This is the straight piece of a robot's forearm, between elbow and wrist. Datum: the elbow socket's shoulder, z towards the wrist.

The wrist socket's shoulder is at z = 145. Both sockets are aluminium spigots, 66.42 mm in diameter and 34 mm long, that reach inside from their shoulders. Each has four M5 threads for radial screws, 22 mm from its shoulder and 90° apart. The first is at 20° on the elbow's end and at −20° on the wrist's. The shoulders are at least 76 mm across.

With 5 kg in the gripper the tube bends with 56 N m, and the wrist's roll drive can twist it with 54 N m. A cable is taped along the outside. One a year, used outdoors; it should be cheap as well as light.

Standard 6061 tube of 70 × 2 mm is near the size asked for, so it is the start. Its 66 mm bore is too small for the spigots, and a drawn bore isn't true enough to locate a wrist. Each end is therefore faced and bored to 66.5 mm, 36 mm deep. That gives 0.08 mm of play and 2 mm of room beyond the spigot.

The wall left at the ends is 1.75 mm. Bending hardly loads it: 56,000 / 6,250 = 9 MPa. The screws matter more. The twist puts 54 / 0.035 / 4 = 386 N on each, or 386 / (5 × 1.75) = 44 MPa on the edge of its hole, which 6061-T6 stands.

The length is 145 mm, shoulder to shoulder. The eight holes are 5.5 mm, drilled in a jig so that they meet the sockets' threads. Anodising protects the outside.

CAD program (build123d, mm):

```python
"""Forearm tube."""

import math
from functools import cache
from build123d import *

FOREARM = 370
CLEAR = {3: 3.4, 4: 4.5, 5: 5.5, 6: 6.6, 10: 10.2, 12: 12.5}  # holes that screws pass


def polar(r, angle):
    return r * math.cos(math.radians(angle)), r * math.sin(math.radians(angle))


def aim(point, way, across=None):
    """A place whose z points along way: for a screw, the seat of its head and the way it comes out."""
    return Location(Plane(origin=point, z_dir=way, x_dir=across))


def spokes_of(r, angles, z):
    return [aim((*polar(r, a), z), (*polar(1, a), 0)) for a in angles]


def boss(places, d, z0, z1, mode=Mode.ADD):
    """Round bosses from z0 to z1 along each place's own z."""
    with Locations(*[p * Pos(0, 0, (z0 + z1) / 2) for p in places]):
        Cylinder(d / 2, z1 - z0, mode=mode)


def bore(places, d, z0, z1):
    boss(places, d, z0, z1, Mode.SUBTRACT)


def outline(corners, plane=Plane.XY):
    """A sketch through corners (x, y) or (x, y, radius)."""
    with BuildSketch(plane) as sketch:
        with BuildLine():
            Polyline(*[c[:2] for c in corners], close=True)
        make_face()
        for x, y, r in (c for c in corners if len(c) == 3):
            fillet(sketch.vertices().sort_by_distance((x, y, 0))[0], r)
    return sketch.sketch


def chamfered(section):
    """The corners of a turned section; (r, z, c) is a corner with a chamfer of c."""
    corners = []
    for k, (r, z, *c) in enumerate(section):
        for other in (section[k - 1], section[(k + 1) % len(section)]) if c else ():
            share = c[0] / math.dist(other[:2], (r, z))
            corners.append((r + share * (other[0] - r), z + share * (other[1] - z)))
        corners += [] if c else [(r, z)]
    return corners


def turn(section, mode=Mode.ADD):
    revolve(outline(chamfered(section), Plane.XZ), Axis.Z, mode=mode)


FLIP = Rot(180, 0, 0)
JOINT_BASE = 100
TUBE_D, TUBE_WALL, TUBE_ANGLES = 70, 2, range(20, 380, 90)
SOCKET_COLLAR, SOCKET_L, SOCKET_BORE = 12, 34, 66.5
FORE_TUBE_L = FOREARM - 2 * (JOINT_BASE + SOCKET_COLLAR) - 1
TUBE_SCREW_IN, TUBE_INSIDE = 22, TUBE_D / 2 - TUBE_WALL
BORED_END = [(TUBE_INSIDE, SOCKET_L + 2), (SOCKET_BORE / 2, SOCKET_L + 2), (SOCKET_BORE / 2, 0, 0.4), (TUBE_D / 2, 0)]
FORE_TUBE = BORED_END + [(r, FORE_TUBE_L - z, *c) for r, z, *c in reversed(BORED_END)]


def arm_tube(section, length):
    with BuildPart() as tube:
        turn(section)
        bore(tube_screws(length), CLEAR[5], -5, 1)
    return tube.part


def tube_screws(length):
    return [end * p for end in (Location(), Pos(0, 0, length) * FLIP) for p in spokes_of(TUBE_D / 2, TUBE_ANGLES, TUBE_SCREW_IN)]


@cache
def make_forearm_tube():
    return arm_tube(FORE_TUBE, FORE_TUBE_L)


result = make_forearm_tube()
```
